A crane lifts an underwater vehicle by a cross pin that hangs between a pair of links; design the link, 12 a year. Its lower end swings ±38° on a 34.94 mm stainless pivot pin, its upper end holds a 24.94 mm lift pin. Each link runs in a 13.5 mm gap between a plastic washer and a plastic bush. From the pivot's centre, the plate beside it rises 70 mm, to a crown of 420 mm radius. The lift pin's 44 mm head must pass over that, and lands on it at ±38°, which stops the swing. A tether arm between the links reaches 60 mm up, and a shackle bow 22 mm thick must pass between it and the 35 mm spool on the lift pin. The crane pulls 14.5 kN, which may all come on one link. Seawater and deck use.

The height between the pins comes first. At 110 mm, with the link upright, the lift pin's head clears the side plate by 110 − 22 − 70 = 18 mm, and 32.5 mm remain under the spool for the 22 mm bow. Both gaps shrink as the link leans. The crown's centre lies 420 − 70 = 350 mm below the pivot; at 38° the lift pin is √(110² + 350² + 2 × 110 × 350 × cos 38°) = 442 mm from it, which is 420 + 22, so there the head lands on the plate. Under the spool, 110 × cos 25° − 60 − 17.5 = 22 mm remain when the link leans 25° from square to the arm, and only 9 mm at 38°. Past 25° the bow does not pass, so the shackle goes in and out with the link upright.

The link is 12 mm stainless 316 plate, laser cut, which leaves 1.5 mm of play in its gap. Stainless suits the seawater, and sets up no galvanic corrosion with the pins, which are stainless too. But seawater that stands in the narrow gap round a pin can pit it. Stainless that swings on stainless can also gall, and up to 14,500 / (35 × 12) = 35 MPa bears on the pivot. So both pins go in with marine grease; at each service it is renewed and the holes are checked for pits. The link's ends are round, 72 mm wide. The weakest section is beside the pivot: (72 − 35) × 12 = 444 mm². With the whole 14.5 kN on one link that is 33 MPa, against 205.

The link swings on the pivot, so that hole is finished on the mill to 35 mm, 0.06 mm over the pin. The upper hole does not need that fit: it stays as cut, at 25.6 mm, so the lift pin goes in easily.

CAD program (CadQuery, mm):

```python
"""Lift eye. A link from the pivot, which is the origin, to the lift pin. With stock: as cut, before the pivot's hole is milled."""

import cadquery as cq

PLATE = 12
PIVOT_UP = 80
PIVOT_D = 35
EYE_UP = 190
EYE_PIN_D = 25
EYE_R = 36
EYE_L = EYE_UP - PIVOT_UP
stock = 0

result = (
    cq.Workplane("XY")
    .center(0, EYE_L / 2)
    .slot2D(EYE_L + 2 * EYE_R, 2 * EYE_R, 90)
    .extrude(PLATE)
    .cut(cq.Workplane("XY").center(0, EYE_L).circle((EYE_PIN_D + 0.6) / 2).extrude(PLATE))
    .cut(cq.Workplane("XY").circle(PIVOT_D / 2 - stock).extrude(PLATE))
)
```
